- Carries one rotor of a quadcopter: 15 N upward at s = 110, plus crashes. 4,000 a year, used outdoors.
- Datum: frame centre; s along the arm, t across it.
- Clamped between two plates 8 mm apart. The lower reaches s = 46, the upper s = 41.5. M3 screws pass at s = 13 and 27.6.
- Neighbouring arms: stay inside rays at ±38° from the centre.
- Motor: base 25 mm across, four M3 threads on a 16 mm circle, at 45° to the arm. Its M3 x 10 screws come from below through a tip guard with steel sleeves, 2.5 mm in all, and should enter it by 2.5 to 3.5 mm. A 4.7 mm screw head stands 0.15 mm out of its underside.
- Three 1.8 mm leads run from the motor to an opening in the upper plate, s = 31.8 to 38.5.
- A 1 mm lid over them, s = 39.6 to 96.3, must lie flush on top. Its M2 screws are at s = 93.5, t = ±7.

The plates set the thickness, so I rout the arm from 8 mm phenolic laminate. It insulates the leads and is cheap to replace, though a hard crash will break it sooner than carbon.

The beam is about 14.5 mm wide. At the upper plate's edge the moment is 15 x 68.5 = 1,030 N·mm, which gives about 13 MPa with the channel removed. The sheet bears roughly 100 MPa.

Under the motor the arm is 4.5 mm thick, so the screws enter the base by 10 - 2.5 - 4.5 = 3 mm. The lead channel has the same floor. It is 6.2 mm wide for 5.4 mm of leads and 2.5 mm high under the lid. A 6.5 mm hole clears the screw head under the shaft.

The root is a V that stays 0.2 mm inside each 38° ray. Every pocket opens upward and every hole goes through, so one set-up is enough.

CAD program (FreeCAD, mm):

```python
"""Arm."""

import math
import FreeCAD as App
import Part
from FreeCAD import Vector

WHEELBASE = 220
MOTOR_S = WHEELBASE / 2  # places on an arm: s along it from the centre, t across it
ARM_ANGLE = 38
ARM_T = 8
M3_CLEAR = 3.3
ARM_ROOT = [(7, 5.2), (16.1, 12.3), (18.3, 10), (29, 10), (32, 7.3)]  # the V-shaped root stands just clear of its neighbour
ARM_BEAM = [(86, 7), (92, 9.7), (99, 10)]
ARM_HEAD = [(104, 11.5), (116, 11.5), (123, 6)]
ARM_R = 1.6
ARM_SCREWS_S = (13, 27.6)
PAD_T = 4.5  # the arm under the motor and under the leads
PAD_D = 29
MOTOR_PCD = 16  # four M3, the 16 x 16 motor face
SHAFT_HOLE_D = 6.5
CHANNEL_W, CHANNEL_S = 6.2, 33  # way for three 20 AWG leads
COVER_T = 1
COVER_S = 39.5
COVER_SCREWS = [(93.5, t) for t in (7, -7)]


def on_arm(s, t, angle=ARM_ANGLE):
    c, n = math.cos(math.radians(angle)), math.sin(math.radians(angle))
    return s * c - t * n, s * n + t * c


def both_ends(half):
    return [*half, *((x, -y) for x, y in reversed(half) if y)]


def outline(points, radius):
    """A polygon with rounded corners."""
    points = [Vector(x, y, 0) for x, y in points]
    corners = []
    for before, corner, after in zip(points[-1:] + points[:-1], points, points[1:] + points[:1]):
        a = (before - corner).normalize()
        b = (after - corner).normalize()
        half = a.getAngle(b) / 2
        reach = radius / math.tan(half)
        middle = corner + (a + b).normalize() * (radius / math.sin(half) - radius)
        corners.append((corner + a * reach, middle, corner + b * reach))
    edges = []
    for corner, following in zip(corners, corners[1:] + corners[:1]):
        edges.append(Part.Arc(*corner).toShape())
        edges.append(Part.LineSegment(corner[2], following[0]).toShape())
    return Part.Face(Part.Wire(edges))


MOTOR_SCREWS = [on_arm(MOTOR_PCD / 2, 0, 45 + 90 * k) for k in range(4)]


def arm_outline():
    return outline(both_ends([*ARM_ROOT, *ARM_BEAM, *ARM_HEAD]), ARM_R)


def arm_recess():
    """The motor's pad and the channel for its leads."""
    r = PAD_D / 2
    top, bottom = Vector(MOTOR_S, r, 0), Vector(MOTOR_S, -r, 0)
    far_top, far_bottom = Vector(MOTOR_S + PAD_D, r, 0), Vector(MOTOR_S + PAD_D, -r, 0)
    pad = Part.Face(Part.Wire([
        Part.Arc(top, Vector(MOTOR_S - r, 0, 0), bottom).toShape(),
        Part.LineSegment(bottom, far_bottom).toShape(),
        Part.LineSegment(far_bottom, far_top).toShape(),
        Part.LineSegment(far_top, top).toShape(),
    ]))
    w = CHANNEL_W / 2
    channel = outline([(CHANNEL_S, -w), (MOTOR_S, -w), (MOTOR_S, w), (CHANNEL_S, w)], ARM_R)
    height = Vector(0, 0, ARM_T)
    return pad.extrude(height).fuse(channel.extrude(height)).removeSplitter()


def hole(x, y, diameter):
    return Part.makeCylinder(diameter / 2, ARM_T + 2, Vector(x, y, -1))


arm = arm_outline().extrude(Vector(0, 0, ARM_T))
# rebate for the cover
arm = arm.cut(Part.makeBox(MOTOR_S, PAD_D, COVER_T, Vector(COVER_S, -PAD_D / 2, ARM_T - COVER_T)))
arm = arm.cut(arm_recess().translated(Vector(0, 0, PAD_T)))

holes = [hole(s, 0, M3_CLEAR) for s in ARM_SCREWS_S]
holes += [hole(MOTOR_S + x, y, M3_CLEAR) for x, y in MOTOR_SCREWS]
holes.append(hole(MOTOR_S, 0, SHAFT_HOLE_D))
holes += [hole(s, t, 2) for s, t in COVER_SCREWS]  # tapped M2
arm = arm.cut(holes)

result = arm.removeSplitter()
Part.show(result)
```
